The thumb of this robot hand swings across the palm on one long shaft-like part. Please design it.

Positions are along its own axis, u, from the wrist.
- Bearings of 4 mm bore: the rear inner ring's front face is at u 4.6, the front one's rear face at u 60.0. An angle sensor grips a 4 mm shaft from u -9 to -11.1.
- Drive: a pulley ring 2.4 mm thick, centred at u 58.6, with a D-shaped bore of 4.2 mm radius and its flat at 3.8 mm. Seen from the wrist, with the thumb's root leaning up, the flat is on the right.
- Thumb root: a 15 mm barrel that rolls on a hollow 7 mm pin. The pin's axis crosses ours at u 14 and stands at 48 degrees to it, leaning toward the fingers. A 0.5 mm washer lies under the barrel, whose foot is 6.5 mm from the crossing. Tendon sheaths leave through the pin.
- Two more sheaths must end ahead of the barrel, 11 mm up the pin's axis and 6.6 mm to each side, to roll it.

Between u 5 and 55 a radius of 10 mm is free. Drive torque is 0.51 N m at peak; the thumb's tip, 130 mm up the pin's axis, takes about 5 N. It is visible and handled. Ten a year.

Most of this part is round about one axis, so it is turned from 7075 bar; the slanted seat is then milled and drilled. It is anodised, as hands touch it, but with the journals masked: a film of 10 µm would add about 0.01 mm to their diameter, and the press would squeeze the balls.

The body is 17 mm thick up to u 35, to give the slanted pin a deep hold. A notch cut square to the pin has its floor 6 mm from the crossing, so the washer brings the barrel's foot to 6.5. A 7.02 mm bore goes right through, so the pin can be bonded in and the sheaths leave at the far side. The tip's 5 N makes 0.65 N m there.

Ahead of the barrel a wall is left standing, 1 mm clear of it. It has two sockets for the sheaths that roll the thumb, and the body is cut back to give them room.

A 10 mm stem leads on to a D-shaped seat, so the flat carries the drive torque. The 4.005 mm journals press lightly into the bearings, and 0.05 mm of end play keeps the balls free.

The model, in CadQuery:

```python
"""Swivel. z is u, and the root leans toward +x. The root stands in a notch, on a spigot through which the thumb's sheaths leave."""

from math import cos, radians, sin
import cadquery as cq

LEAD_IN = 0.3
TIGHT = 0.02
SEAM = 0.2
TENDON_HOLE = 0.8
SOCKET = (1.4, 2)
BLOCK_LEVEL = 2
RING_THICK = 2.4
RING_SEAT = (4.2, 3.8)
SWIVEL_BEARING = (4, 9, 2.5)
ROLL_BEARING = (7, 11, 3)
BEARING_FLANGE = 0.6
END_PLAY = 0.05
LUG_R = 9
HEEL = 4
BEARING_U = 60.6
SWIVEL_R = 8.5
ROOT_U = 14
ROOT_ANGLE = 48
SWIVEL_STEM = 10
NOTCH_FLOOR, NOTCH_WALL, ROLL_GROOVE, ROLL_STOP, ROLL_RELIEF = 6, (8.5, 13), 11, 6.6, 5.2  # the swivel's notch for the root, and the wall that holds its sheaths
Y = cq.Vector(0, 1, 0)
OPPOSITION_U = BEARING_U - BLOCK_LEVEL
LEAN = cq.Vector(sin(radians(ROOT_ANGLE)), 0, cos(radians(ROOT_ANGLE)))
NOTCH = cq.Plane(origin=(0, 0, ROOT_U), xDir=LEAN.cross(Y), normal=LEAN)  # in the swivel: z along the root, and x across it toward the fingers


def shaft(start, *steps, ease=LEAD_IN):
    """A stepped shaft with both ends chamfered; each step is (diameter, z where it ends)."""
    body = cq.Workplane("XY")
    for d, end in steps:
        body = body.union(cq.Workplane("XY", origin=(0, 0, start)).circle(d / 2).extrude(end - start))
        start = end
    return body.faces("<Z or >Z").edges().chamfer(ease)


journal, (wall, front), far = SWIVEL_BEARING[0] + TIGHT / 4, NOTCH_WALL, 3 * SWIVEL_R
(r, flat), ring = (size - TIGHT for size in RING_SEAT), (OPPOSITION_U - RING_THICK / 2, OPPOSITION_U + RING_THICK / 2)

part = shaft(-LUG_R - 2.2, (journal, HEEL + BEARING_FLANGE), (5, 5.2), (12, 7.3), (2 * SWIVEL_R, 35), (SWIVEL_STEM, ring[0]), (2 * r, ring[1] - SEAM),
    (5, BEARING_U - BEARING_FLANGE - END_PLAY), (journal, BEARING_U + 2.3))
part = part.cut(
    cq.Workplane("XY", origin=(0, 0, ring[0]))
    .center(0, (flat + r) / 2)
    .rect(2 * r, r - flat)
    .extrude(RING_THICK)
)

floor = cq.Workplane(NOTCH).workplane(offset=NOTCH_FLOOR)
part = part.cut(floor.moveTo((wall - far) / 2, 0).rect(wall + far, 2 * far).extrude(far - NOTCH_FLOOR))

# room for the two sheaths that roll the root
part = part.cut(
    cq.Workplane(NOTCH)
    .pushPoints([((front + far) / 2, side * (ROLL_RELIEF + far) / 2) for side in (1, -1)])
    .rect(far - front, far - ROLL_RELIEF)
    .extrude(far)
)

# Sockets for the ends of sheaths; their tendons go on through.
stops = cq.Workplane(cq.Plane(origin=NOTCH.toWorldCoords((front, 0, ROLL_GROOVE)), xDir=Y, normal=NOTCH.xDir))
part = (
    part.copyWorkplane(stops)
    .pushPoints([(side * ROLL_STOP, 0) for side in (1, -1)])
    .cboreHole(TENDON_HOLE, *SOCKET, depth=front - wall)
)

# Reamed through, with a lead-in at the mouth.
bore = ROLL_BEARING[0] + TIGHT
part = part.copyWorkplane(floor).pushPoints([(0, 0)]).cskHole(bore, bore + 2 * LEAD_IN, 90, depth=far)

result = part
```
